We need the front shell of a hand controller with which a therapist runs a walking exoskeleton. The rear shell will follow its outline. Datum: screen centre on the outer face; x right, y up, depths behind that face.

- Display: a body of 105.5 × 67 mm at depths 2 to 6.5, with a raised glass of 96 × 55 mm up to depth 0.6. Its plug reaches depth 14.
- Seven rubber keys at (75, 20), (75, 31), (75, 9), (64, 20), (86, 20), (64, 9) and (89, 33). The first is a hexagon of 9 mm across its flats, the next four are arrows 9.8 mm wide and 8.6 mm long, and the last two are round, of 9 mm. They share a web at depths 2 to 3.2.
- Key circuit board: front at depth 9, holes at (58, 33) and (66, −6).
- A cord with a 9 mm neck leaves on the right at y 24.
- It must open for repair, and it is wiped with disinfectant.
- Yearly need: 100.

The parts inside draw the outline. The display needs a wide, low body and the keys sit to its right, so the shell is 165 × 86 mm with a step below the keys. I print it in PA12, as no mould pays at this number. Bare from the printer, PA12 is rough and slightly porous, and holds dirt and liquid where it should wipe clean. The shell is therefore vapour-smoothed after printing, which fuses its skin and closes the pores. This adds no coat, so the keys and the display keep their clearances.

The shell is 15 mm deep, just past the display's plug. The face is 2 mm thick, so display and key web both rest against its back. A window of 97 × 56 mm clears the glass by 0.5 mm a side, while the display's body overlaps it by more than 4 mm, enough to glue. A shallow recess of 0.6 mm brings the surround level with the glass.

The key holes follow each key's shape with 0.3 mm of clearance, so keys don't stick. Two posts end at depth 9 and carry the circuit board by small tapping screws.

Four bosses of 7 mm with 2.3 mm pilot holes take screws from behind, so the shell opens without marks on its face. The right rim has half of the cord's hole.

The model, in build123d:

```python
"""Controller front."""

import math
from build123d import *

def symmetric(*half):
    return [*half, *[(-u, *rest) for u, *rest in reversed(half)]]


def polar(radius, angle, centre=(0, 0)):
    return centre[0] + radius * math.cos(math.radians(angle)), centre[1] + radius * math.sin(math.radians(angle))


KEYS = [(75, 20), (75, 31), (75, 9), (64, 20), (86, 20), (64, 9), (89, 33)]
CASE_SCREWS, KEY_BOARD_HOLES = [(-59, -35), (-59, 32), (66, -34), (91, 11)], [(58, 33), (66, -6)]
WAYS = {"+x": (1, 0, 0), "-x": (-1, 0, 0), "+y": (0, 1, 0), "-y": (0, -1, 0), "+z": (0, 0, 1), "-z": (0, 0, -1)}


def tangent(first, second):
    """The direction of the line from one circle (centre, radius; negative turns right) to the next."""
    (p, r), (q, s) = first, second
    return (q - p) / complex(math.sqrt(max(abs(q - p) ** 2 - (s - r) ** 2, 0)), s - r)


def outline(*corners):
    """A closed sketch through corners (u, v) or (u, v, radius)."""
    spots = [complex(c[0], c[1]) for c in corners]
    sense = math.copysign(1, sum((a.conjugate() * b).imag for a, b in zip(spots, spots[1:] + spots[:1])))
    rough, circles = [(s, sense * c[2] if len(c) == 4 else 0) for s, c in zip(spots, corners)], []
    for k, corner in enumerate(corners):
        radius = corner[2] if len(corner) > 2 else 0
        if len(corner) == 4 or not radius:
            circles.append(rough[k])
            continue
        a, b = tangent(rough[k - 1], rough[k]), tangent(rough[k], rough[(k + 1) % len(spots)])
        turn = math.atan2((b / a).imag, (b / a).real)
        radius = math.copysign(radius, turn)
        circles.append((spots[k] + a / abs(a) * radius * (1j - math.tan(turn / 2)), radius))
    lines = []
    for (p, r), (q, s) in zip(circles, circles[1:] + circles[:1]):
        way = tangent((p, r), (q, s))
        lines.append([(w.real, w.imag) for w in (p - 1j * way * r, q - 1j * way * s, way)])
    with BuildSketch() as sketch:
        with BuildLine():
            for (start, end, way), following in zip(lines, lines[1:] + lines[:1]):
                Line(start, end)
                if math.dist(end, following[0]) > 1e-6:
                    TangentArc(end, following[0], tangent=way)
        make_face()
    return sketch.sketch


def box(u0, u1, v0, v1, radius=0):
    return outline((u0, v0, radius), (u1, v0, radius), (u1, v1, radius), (u0, v1, radius))


def discs(d, *spots):
    with BuildSketch() as sketch:
        with Locations(*(spots or [(0, 0)])):
            Circle(d / 2)
    return sketch.sketch


def hexagon(flats, centre=(0, 0)):
    return [polar(flats / math.sqrt(3), 60 * k, centre) for k in range(6)]


def point(axis, level, u, v):
    return {"x": (level, u, v), "y": (u, level, v), "z": (u, v, level)}[axis[-1]]


def plane(axis, level):
    return {"x": Plane.YZ.offset(level), "y": Plane.XZ.offset(-level), "z": Plane.XY.offset(level)}[axis]


def facing(face, level, u=0, v=0):
    """A place on the face that looks this way, with its z pointing out."""
    return Plane(point(face, level, u, v), (0, 1, 0) if face[1] == "x" else (1, 0, 0), WAYS[face]).location


def pad(axis, start, end, sketch, mode=Mode.ADD, on=Location()):
    way = Vector(WAYS["+" + axis]) * (end - start)
    extrude(on * plane(axis, start).location * sketch, way.length, dir=(on * Pos(way)).position - on.position, mode=mode)


def pocket(axis, start, end, sketch, on=Location()):
    pad(axis, start, end, sketch, Mode.SUBTRACT, on)


def spin(profile, mode=Mode.ADD, places=(Location(),)):
    """Revolves a profile of (diameter, z) or (diameter, z, radius) about z, at each place."""
    solid = revolve(Plane.XZ * outline(*[(d / 2, *rest) for d, *rest in profile]), Axis.Z, mode=Mode.PRIVATE)
    add([place * solid for place in places], mode=mode)


def drill(face, level, spots, d, depth, sink=0, on=Location()):
    """Holes from the face that looks this way; sink is the diameter of a countersink or lead-in."""
    mouth = [(d, (d - sink) / 2), (sink, 0)] if sink else [(d, 0)]
    spin([(0, -depth), (d, -depth), *mouth, (0, 0)], Mode.SUBTRACT, [on * facing(face, level, *s) for s in spots])


def rim(part, axis, end):
    return part.faces().sort_by(axis)[end].edges()


def centred(size, radius):
    return box(-size[0] / 2, size[0] / 2, -size[1] / 2, size[1] / 2, radius)


def controller_outline(inset=0):
    i = inset
    return outline((-66 + i, -42 + i, 12 - i), (76 - 0.8 * i, -42 + i, 12 - i), (84 - 0.8 * i, -2 + 0.8 * i, 10 + i), (99 - i, 5 + 0.6 * i, 9 - i),
                   (99 - i, 44 - i, 12 - i), (56 + 0.4 * i, 44 - i, 10 - i), (48 + 0.4 * i, 39 - i, 8 + i), (-66 + i, 39 - i, 12 - i))


def key_outlines(radius):
    """A hexagon, four arrows round it, and two round keys."""
    arrow = outline(*symmetric((radius + 0.4, 0.4 - radius, radius - 3), (radius + 0.4, radius, radius + 0.2)))
    shapes = [Rot(0, 0, 30) * outline(*[(*corner, radius - 3) for corner in hexagon(2 * radius)]), *[Rot(0, 0, angle) * arrow for angle in (0, 180, 90, 270)], *[discs(2 * radius)] * 2]
    return [Pos(*key) * shape for key, shape in zip(KEYS, shapes)]


with BuildPart() as p:  # printed in PA12, then vapour-smoothed all over
    pad("z", -15, 0, controller_outline())
    fillet(rim(p, Axis.Z, -1), 3)
    pocket("z", -15, -2, controller_outline(2.2))
    pad("z", -15, -2, discs(7, *CASE_SCREWS))
    pad("z", -9, -2, discs(5.5, *KEY_BOARD_HOLES))
    pocket("z", -2, 0, centred((97, 56), 1))
    pocket("z", -0.6, 0, centred((104, 63), 3))
    pocket("z", -2, 0, Sketch(key_outlines(4.8)))
    drill("-z", -15, CASE_SCREWS, 2.3, 10)
    drill("-z", -9, KEY_BOARD_HOLES, 1.75, 6.5)
    drill("+x", 99, [(24, -15)], 9, 3)

result = p.part
```
